- Sets the distance between a motor's rotor core and the ball bearing next to it: 2.8 mm from face to face.
- Shaft at that place: 8.035 across at most.
- Bearing 608: the inner ring's face runs from 8 to 12.5 across. The shield that starts at 13 must not be touched.
- The core is one pole of a magnet, and its field should stay out of the bearing.
- Turns with the shaft. Carries up to 53 N along it: 38 N of preload and 15 N from outside.
- Runs warm, near windings of up to 130 °C.
- 100,000 a year.

A steel ring would lead the core's field into the bearing, so the spacer is plastic. PBT with 30% glass is stiff, keeps its length when warm, and comes out of the mould finished, which suits 100,000 a year better than turning.

It is a plain ring, 2.8 long. The outside is 11.5, inside the inner ring's 12.5, so it can't reach the shield. The bore of 8.2 slides over the shaft with play, because only the end faces have work to do.

Those faces measure π/4 × (11.5² − 8.2²) = 51 mm², and 53 N presses on them with about 1 MPa, little enough for the plastic to hold its length. The gate and parting line go round the outside, where a trace of flash does no harm.

The model, in FreeCAD:

```python
"""Spacer. Between a core and the inner ring of its bearing."""

import FreeCAD as App
import Part
from FreeCAD import Vector

SPACER_D, SPACER_BORE, SPACER_L = 11.5, 8.2, 2.8

outside = Part.makeCylinder(SPACER_D / 2, SPACER_L)
bore = Part.makeCylinder(SPACER_BORE / 2, SPACER_L + 2, Vector(0, 0, -1))

result = outside.cut(bore)
Part.show(result)
```
